Design the panel that closes the blower's room in the top of a dock. It shows, it lies flush beside a second panel, and mains parts are under it, so nobody may open it from above or without a tool.

Datum: x from the seam between the panels, y from the opening's front edge, depth from the outer face. The opening runs to x 85.5 and y 113, with corner radii of 14.5 at the front and 5 at the back. Round it runs a ledge 4 wide, 3.5 deep. A partition of the same depth lies under the seam and ends at x 0.5. The neighbouring panel ends at x -0.3.

Two hollow towers end 13 deep at (71, 14.5) and (71, 71). 2.9 mm thread-forming screws come up through them and stand 7.5 mm proud. Blower and air elbow begin 11.5 deep. People will lean a hand on the panel. 30,000 a year.

A visible panel over mains parts, with bosses and ribs on its back, is a moulding in flame-retardant PC-ABS.

The plate is 3.5 mm thick, the ledge's depth, so it lies flush. It leaves 0.3 mm to the seam and 0.5 mm round the other edges. A lip 4 mm deep enters the room below with 0.2 mm of play at the outer walls. It places the panel and closes a straight path to the blower.

Against a leaning hand the back has four ribs one way and three the other, 4 mm high. They are 2.1 mm thick, 60 % of the plate, to limit sink marks on the face. They end 7.5 mm deep, at least 4 mm clear of elbow and blower.

Two bosses, 6.4 mm across, reach down 9.5 mm to the towers. Their 2.4 mm pilot holes stop at the plate, so 3.5 mm of plastic remains above and nothing shows or can be undone from outside.

The model, in CadQuery:

```python
"""Blower cover. Screwed from below, since mains parts lie under it.
Drawn where it stands in the dock: the brief's x 0, y 0 and outer face are x 58, y 96.5 and z 226 here, and depth runs toward -z."""

import cadquery as cq

DOCK_WALL = 3.5
DRAFT = 0.6
RIB = 2.1
PILOT = 2.4
BOSS = 6.4
HOOD_TOP = 226
PANEL_HALF = 143
PANEL_Y = (97, 209)
PANEL_SPLIT = 58
COVER_SCREWS, COVER_SEAT = [(129, 111), (129, 167.5)], 213


def panel_plan(t, gap):
    split, right = PANEL_SPLIT + gap, PANEL_HALF - t
    front, back = PANEL_Y[0] + t, PANEL_Y[1] - t
    return (
        cq.Sketch()
        .polygon([(split, front), (right, front), (right, back), (split, back), (split, front)])
        .vertices("<X").fillet(0.5).reset()
        .vertices(">X and <Y").fillet(14 - t).reset()
        .vertices(">X and >Y").fillet(5).reset()
    )


def level(z):
    return cq.Workplane("XY", origin=(0, 0, z))


seat = HOOD_TOP - DOCK_WALL

# One of the hood's two flush panels; its lip plugs the room below.
panel = level(seat).placeSketch(panel_plan(0, 0.3)).extrude(DOCK_WALL, taper=DRAFT)
lip = level(seat).placeSketch(panel_plan(3.7, 1.5)).extrude(-4, taper=DRAFT)
room = level(seat - 4).placeSketch(panel_plan(3.7 + RIB, 1.5 + RIB)).extrude(4, taper=DRAFT)

ribs_y = (
    level(seat)
    .pushPoints([(x, (PANEL_Y[0] + PANEL_Y[1]) / 2) for x in range(72, 121, 16)])
    .rect(RIB, PANEL_Y[1] - PANEL_Y[0] - 9)
    .extrude(-4, taper=DRAFT)
)
ribs_x = (
    level(seat)
    .pushPoints([((PANEL_SPLIT + PANEL_HALF - 2) / 2, y) for y in range(123, 190, 30)])
    .rect(PANEL_HALF - PANEL_SPLIT - 7, RIB)
    .extrude(-4, taper=DRAFT)
)

# Screw bosses, cored down to their wall.
bosses = level(seat).pushPoints(COVER_SCREWS).circle(BOSS / 2).extrude(COVER_SEAT - seat, taper=DRAFT)
pilots = level(COVER_SEAT).pushPoints(COVER_SCREWS).circle(PILOT / 2).extrude(seat - COVER_SEAT, taper=DRAFT)

result = (
    panel.union(lip)
    .cut(room)
    .union(ribs_y)
    .union(ribs_x)
    .union(bosses)
    .cut(pilots)
)
```
